This hollow shaft carries the rotor of a robot joint's motor at up to 3,000 rpm. Positions run forward from the front face of the rear bearing. Both bearings are 17 × 26 × 5; the front one starts at 28. The rotor, bore 40, is bonded on from 4 to 26. A Ø16 lip seal runs from 33.5 to 36.5, in grease, and the reducer's wave generator, bore 16, is pressed on from 38.1 to 44.1. Behind the rear bearing a brake hub for a Ø17 shaft reaches back to −17.4 and is pressed on over its last 6 mm. A Ø12 cable tube passes through, turning slowly, and is guided by a 14 × 12 × 6 bush near the rear. Torque reaches 1.5 N m, thrust 160 N either way. Make 2,000 a year.

The rotor's bore is 40 mm and the tube needs only 13, so there is much metal between them. In steel that middle alone would weigh about 190 g; in aluminium it is 70 g, and the motor needn't accelerate the other 120 g. I turn the shaft from 7075-T6.

The rotor goes on from the front, onto a 39.96 seat with a gap for adhesive, up to a Ø43 collar 1.2 mm thick. Shoulders of Ø19.5 locate both bearings. The front one takes forward thrust; backward, the front bearing's grip on its journal has to hold the 160 N. The press fit alone may not: on a k5 journal it is 1 to 17 µm tight and holds about 20 N per µm, so a loose pair slips at about 20 N. I therefore also fix the front bearing to its journal with retaining compound: at 5 MPa over 230 mm² that holds over 1,000 N, which is to be tested. The compound goes thinly into the ring's bore, so that any surplus comes out in front, where it is wiped off before the seal goes in. A bearing that has been pulled off again is replaced.

Ahead of the front journal the diameter steps down to 16, so the bearing passes the seal's track without touching it. That track is hard anodised against wear, with the fits masked. The nose is the weakest section, with 1.5 mm of wall, and sees only about 3 MPa of shear from 1.5 N m.

At the rear the bore opens to 14 for 14 mm. The bush sits deep in it, ahead of the hub's press fit, which would otherwise squeeze it.

The part in build123d (millimetres):

```python
"""Rotor shaft 20. Forward is +z; the front face of the rear bearing, from which the brief counts, lies at z = -63.1.
The bearing journals are k5 and drawn at their nominal 17. The front bearing is also fixed to its journal with retaining compound."""

from types import SimpleNamespace as Sizes
from build123d import *

SLIP = 0.04
PRESS = 0.055
LEAD_IN = 0.5
NECK_L = 12
NECK_STEP = 1.9
SHAFT_BORE = 13
NOSE_D = 16
NOSE_L = 6
JOURNAL_D = 17
SHAFT_SHOULDER_D = 19.5
BEARING_W = 5
CORD_ROOM = (2, 1.2)
TUBE_BUSH_D = 14
TUBE_BUSH_DEEP = 14
FRONT_PLATE_T = 9
FRONT_PLAY = 0.1
REAR_WALL = 7
ROTOR_OVER = 2
RETAINER_GROOVE = (27, 0.6)
ROTOR_COLLAR_T = 1.2
MOTOR_RING_Z = 10.4
BOARD_D = 60


def module(name, **sizes):
    m = Sizes(name=name, **sizes)
    m.neck_d, m.pilot_d, m.gear_d = m.skin - 2 * NECK_STEP, m.skin - 10, m.motor + 2
    m.waist_d, m.gear_pcd = max(m.gear_d + 6, BOARD_D), (m.pilot_d + m.gear_d) / 2
    m.oring_d = m.gear_d - 2 * CORD_ROOM[0]
    m.gear_turn = m.clock - 180 / m.screws
    m.plate_z = -m.depth - FRONT_PLAY
    m.retainer_z = m.plate_z - FRONT_PLATE_T - RETAINER_GROOVE[1]
    m.stack_z = m.plate_z - FRONT_PLATE_T - 2 - ROTOR_OVER - m.stack
    m.wall_z = m.stack_z - m.winding - 1
    m.rear_z = m.wall_z - REAR_WALL
    m.rear = Pos(0, 0, m.rear_z) * Rot(180, 0, 0)
    m.shoulder_z = -m.collar - NECK_L
    m.winding_r = (m.gap_d / 2 + 1.3, m.motor / 2 - m.rim)
    return m


LARGE = module("20", skin=94, flange=88, collar=2, depth=26, teeth_d=50.8, output_d=58, output_pcd=46, screw=4, motor=70, stack=18, winding=5, gap_d=51, rotor_bore=40, rim=2,
               screws=12, clock=30, locator=30, clutch_spring=(2, 0.35, 140), motor_torque=1.25, rated=52, peak=107, motor_grams=(161, 110, 112), gear_grams=(290, 250, 260, 40, 70))


def chamfered(profile):
    """Corners (diameter, z) of a turned section; a third number chamfers that corner."""
    corners, out = [Vector(c[0] / 2, c[1]) for c in profile], []
    for k, (corner, p) in enumerate(zip(profile, corners)):
        out += [p + (corners[n % len(corners)] - p).normalized() * corner[2] for n in (k - 1, k + 1)] if len(corner) > 2 else [p]
    return [(p.X, p.Y) for p in out]


def half_section(profile):
    return Face(Wire.make_polygon([(r, 0, z) for r, z in chamfered(profile)]))


def drilled(holes):
    """The solids that a list of holes takes away."""
    cutters = []
    for h in holes:
        mouth = h.tap or h.d
        wall = [(h.sink + 1, -0.5), (mouth, (h.sink - mouth) / 2)] if h.sink else [(h.head[0], -0.5), h.head, (mouth, h.head[1])] if h.head else [(mouth, -0.5)]
        wall += [(mouth, h.tap_depth), (h.d, h.tap_depth)] if h.tap else []
        section = half_section([(0, -0.5), *wall, (h.d, h.depth), (0, h.depth + 0.3 * h.d)])
        cutters.append(Plane(h.at, z_dir=h.way).location * Solid.revolve(section, 360, Axis.Z))
    return cutters


def shaft_profile(m):
    """The seal's track is a step below the front journal, so the bearing passes it without touching. The rotor goes on from the front, up to the collar."""
    nose, end = 1 + NOSE_L - m.depth, m.rear_z - MOTOR_RING_Z
    bearing, seat, collar = m.plate_z - FRONT_PLATE_T, m.rotor_bore - SLIP, m.rotor_bore + 3
    front, back = m.stack_z + m.stack + ROTOR_OVER, m.stack_z - ROTOR_OVER
    return [(TUBE_BUSH_D, end, 0.3), (JOURNAL_D, end, LEAD_IN), (JOURNAL_D, m.wall_z), (SHAFT_SHOULDER_D, m.wall_z), (SHAFT_SHOULDER_D, back - ROTOR_COLLAR_T), (collar, back - ROTOR_COLLAR_T),
            (collar, back), (seat, back), (seat, front, LEAD_IN), (SHAFT_SHOULDER_D, front), (SHAFT_SHOULDER_D, bearing), (JOURNAL_D, bearing), (JOURNAL_D, bearing + BEARING_W - 0.3),
            (NOSE_D + PRESS, bearing + BEARING_W + LEAD_IN), (NOSE_D + PRESS, nose, LEAD_IN), (SHAFT_BORE, nose), (SHAFT_BORE, end + TUBE_BUSH_DEEP), (TUBE_BUSH_D, end + TUBE_BUSH_DEEP)]


m = LARGE
profile = shaft_profile(m)
holes = ()

with BuildPart() as piece:
    revolve(half_section(profile), Axis.Z)
    if holes:
        add(drilled(holes), mode=Mode.SUBTRACT)

result = piece.part
```
